Two motors of a 110 g quadcopter hang on this one part, at x = ±60.25 mm from the M2 screw that clamps its middle. Each motor has two M2 screws on a 9 mm circle, in line at 45° with the outer one forward, and needs a 5 mm opening for its shaft clip; between x = −10 and +10 mm the part lies in a plastic channel 2 mm deep, which will be shaped to it, under a flat cell holder. Each motor lifts 0.7 N and may lean no more than 0.5°, a 20 N knock on one must leave no bend, every gram shortens the flight, and 1,000 are needed a year.

The channel sets the thickness at 2 mm, so stiffness has to come from the material and the width. Aluminium 7075-T6 with a 4.2 mm shank has a section modulus of 2.8 mm³. Full thrust, 50 mm outside the clamp, gives 12.5 MPa and leans the motor 0.25°. The shank yields near 28 N, above the 20 N knock.

The part is flat, so it is routed from sheet in one outline. No hollow corner of that outline is tighter than 3 mm, so a cutter of up to 6 mm can run round it.

At the clamp screw the shank swells to 6 mm. That leaves 3.9 mm of metal beside the 2.1 mm hole; a plain shank would keep only half its width. The swelling also keys the arm endways in its channel.

Each motor pad is an 8.7 mm ring round the shaft opening with two 4.7 mm ears for the screws, and a slanting flank joins the outer ear to the shank.

The model, in CadQuery:

```python
"""Front arm."""

from math import acos, cos, radians, sin, sqrt, tan
import cadquery as cq

motor_pcd = 9  # 1202.5 motor, two M2 on this circle
m2_hole = 2.1
arm_t, arm_w = 2, 4.2
front_span = 120.5
shaft_hole, hub_d, ear_d, ear_angle = 5, 8.7, 4.7, 45
flank_angle, flank_r, neck_r, waist_r = 18, 28, 10, 3
pad_l = 14
bulge_d, bulge_r = 6, 3  # makes up for the front arm's screw hole


def nearest(x, y):
    return cq.selectors.NearestToPointSelector((x, y, arm_t / 2))


def polar(r, angle):
    return r * cos(angle), r * sin(angle)


def motor_screws():
    x, y = polar(motor_pcd / 2, radians(ear_angle))
    return [(-x, y), (x, -y)]


def motor_pad():
    """A motor pad about its shaft, with a stub of the shank toward -x."""
    inner, outer = motor_screws()
    a = radians(flank_angle)
    touch = (outer[0] - ear_d / 2 * sin(a), outer[1] - ear_d / 2 * cos(a))
    heel = (touch[0] + (touch[1] + arm_w / 2) / tan(a), -arm_w / 2)
    neck = (inner[0] - sqrt((ear_d / 2) ** 2 - (inner[1] - arm_w / 2) ** 2), arm_w / 2)

    # where the ears meet the hub
    hub_r, ear_r, screw_r = hub_d / 2, ear_d / 2, motor_pcd / 2
    half = acos((hub_r**2 + screw_r**2 - ear_r**2) / (2 * hub_r * screw_r))
    inner_dir, outer_dir = radians(180 - ear_angle), radians(-ear_angle)
    inner_waist = polar(hub_r, inner_dir - half)
    outer_waist = polar(hub_r, outer_dir + half)

    pad = (
        cq.Workplane("XY")
        .moveTo(-pad_l, -arm_w / 2)
        .lineTo(*heel)
        .lineTo(*touch)
        .threePointArc(polar(screw_r + ear_r, outer_dir), outer_waist)
        .threePointArc(polar(hub_r, (inner_dir + outer_dir) / 2), inner_waist)
        .threePointArc(polar(screw_r + ear_r, inner_dir), neck)
        .lineTo(-pad_l, arm_w / 2)
        .close()
        .extrude(arm_t)
    )
    pad = pad.edges(nearest(*heel)).fillet(flank_r)
    pad = pad.edges(nearest(*neck)).fillet(neck_r)
    pad = pad.edges(nearest(*inner_waist) + nearest(*outer_waist)).fillet(waist_r)
    return (
        pad.faces(">Z")
        .workplane(origin=(0, 0, 0))
        .hole(shaft_hole)
        .faces(">Z")
        .workplane(origin=(0, 0, 0))
        .pushPoints([inner, outer])
        .hole(m2_hole)
    )


def front_shank():
    return (
        cq.Workplane("XY")
        .rect(front_span - 2 * pad_l + 2, arm_w)
        .extrude(arm_t)
        .union(cq.Workplane("XY").circle(bulge_d / 2).extrude(arm_t))
        .edges("|Z")
        .edges(cq.selectors.BoxSelector((-bulge_d, -bulge_d, -1), (bulge_d, bulge_d, arm_t + 1)))
        .fillet(bulge_r)
    )


pad, shank = motor_pad().translate((front_span / 2, 0, 0)), front_shank()
arm = (
    shank.union(pad)
    .union(pad.mirror("YZ"))
    .cut(cq.Workplane("XY").circle(m2_hole / 2).extrude(arm_t))
)

result = arm
```
